Turning this screw closes a small vise; backing it out opens it. Lengths are from the face where its head pushes on the moving jaw.

- Moving jaw: 13.5 mm bore, 36 mm long.
- Behind the jaw: an M12 washer (13 mm bore, 2.5 mm thick), a spring 24 mm long as fitted, a second such washer, then a 3 × 20 mm spring pin through the screw to hold them.
- Body: female thread 1/2-6 Stub Acme, right hand, from 98 to 124 mm with the jaws shut. It must stay fully engaged up to 80 mm of opening.
- Handle: 8 mm rod, sliding across the head.
- Load: up to 5.5 kN pull at full grip; 150 N on the handle at 108 mm.
- Friction under the head wastes effort, so keep it low.
- Damp garage, filings. 5,000 a year.

A 24 mm head on a 12.7 mm shank would waste most of a turned bar, so at 5,000 a year I upset the head from 23MnB4 wire. The thread is then cut, the holes drilled and the whole nickel plated.

The head bears only on an 18 mm land. That cuts its friction radius from 9.4 to 7.9 mm.

Jaw, washers and spring add up to 65 mm, so the 3 mm pin hole sits at 66.5 mm. The thread starts behind it, after a 9.5 mm relief. That is the thinnest loaded section, and 5.5 kN over 71 mm² is 77 MPa. The relief is narrower than a washer and ramped, so washers ride over it at assembly.

Full engagement at 80 mm needs thread to 204 mm; it runs to 211.5 mm. A plain 9 mm tip protects the thread's start and holds the lathe centre. The cross hole is 8.3 mm, so the rod slides freely.

CAD program (CadQuery, mm):

```python
"""Lead screw. Along +z from the underside of its head."""

from math import radians, tan
import cadquery as cq

JAW_X = -54
SCREW_D = 12.7
PITCH = 25.4 / 6
THREAD_DEPTH, FLANK, ROOT_W = 1.5, 14.5, 1.8
HEAD_D, HEAD_L, HEAD_EDGE = 24, 25, 2
THRUST_D, THRUST_H, HEAD_ROOT = 18, 0.5, 0.4  # the head bears on this land alone, for little friction
SCREW_L, TIP_D, TIP_L, TIP_EDGE, LEAD_IN = 219, 9, 6, 1, 1.5
CENTRE_DEPTH = 3  # for the tailstock
THREAD_FROM, SCREW_TURNS = 71, 34
RELIEF_W, RELIEF_D, RELIEF_RAMP = 2, 9.5, 1.6  # narrower than the washers, which ride out over the ramp
HANDLE_AT = -14
HANDLE_HOLE = 8.3
BOSS_X = 56
WASHER_SEAT_X = 20
SPRING_L = 24
WASHER_T = 2.5
RETAINER_D = 3
RETAINER_TURN = -30
HEAD_X = JAW_X - BOSS_X
SPRING_X = JAW_X - WASHER_SEAT_X + WASHER_T
RETAINER_AT = SPRING_X + SPRING_L + WASHER_T + RETAINER_D / 2 - HEAD_X


def thread_turn(root_d, root_w, mouth_d):
    """One turn of a trapezoidal groove about Z, from its root out past the crest."""
    mouth_w = root_w + abs(mouth_d - root_d) * tan(radians(FLANK))
    path = cq.Wire.makeHelix(PITCH, PITCH, root_d / 2)
    return (
        cq.Workplane("XZ")
        .polyline([(root_d / 2, -root_w / 2), (mouth_d / 2, -mouth_w / 2),
                   (mouth_d / 2, mouth_w / 2), (root_d / 2, root_w / 2)])
        .close()
        .sweep(path, isFrenet=True)
    )


root, relief, tip = SCREW_D / 2 - THREAD_DEPTH, THREAD_FROM - RELIEF_W / 2, SCREW_L - TIP_L
blank = (
    cq.Workplane("XZ")
    .moveTo(0, -HEAD_L)
    .lineTo(HEAD_D / 2 - HEAD_EDGE, -HEAD_L)
    .tangentArcPoint((HEAD_EDGE, HEAD_EDGE))
    .lineTo(HEAD_D / 2, -THRUST_H)
    .lineTo(THRUST_D / 2, -THRUST_H)
    .lineTo(THRUST_D / 2, 0)
    .lineTo(SCREW_D / 2 + HEAD_ROOT, 0)
    .tangentArcPoint((-HEAD_ROOT, HEAD_ROOT))
    .lineTo(SCREW_D / 2, relief - RELIEF_RAMP)
    .lineTo(RELIEF_D / 2, relief)
    .lineTo(RELIEF_D / 2, relief + RELIEF_W)
    .lineTo(SCREW_D / 2, relief + RELIEF_W)
    .lineTo(SCREW_D / 2, tip - LEAD_IN)
    .lineTo(TIP_D / 2, tip)
    .lineTo(TIP_D / 2, SCREW_L - TIP_EDGE)
    .tangentArcPoint((-TIP_EDGE, TIP_EDGE))
    .lineTo(CENTRE_DEPTH * tan(radians(30)), SCREW_L)
    .lineTo(0, SCREW_L - CENTRE_DEPTH)
    .close()
    .revolve(360, (0, 0), (0, 1))
)

turn = thread_turn(2 * root, ROOT_W, SCREW_D + 0.4).val()
turns = [turn.moved(cq.Location((0, 0, THREAD_FROM + k * PITCH))) for k in range(SCREW_TURNS)]
screw = cq.Workplane(obj=blank.val().cut(*turns))

handle_hole = (
    cq.Workplane("XZ", origin=(0, 0, HANDLE_AT))
    .circle(HANDLE_HOLE / 2)
    .extrude(HEAD_D, both=True)
)
retainer_hole = (
    cq.Workplane("YZ", origin=(0, 0, RETAINER_AT))
    .circle(RETAINER_D / 2)
    .extrude(SCREW_D, both=True)
    .rotate((0, 0, 0), (0, 0, 1), RETAINER_TURN)
)

result = screw.cut(handle_hole).cut(retainer_hole)
```
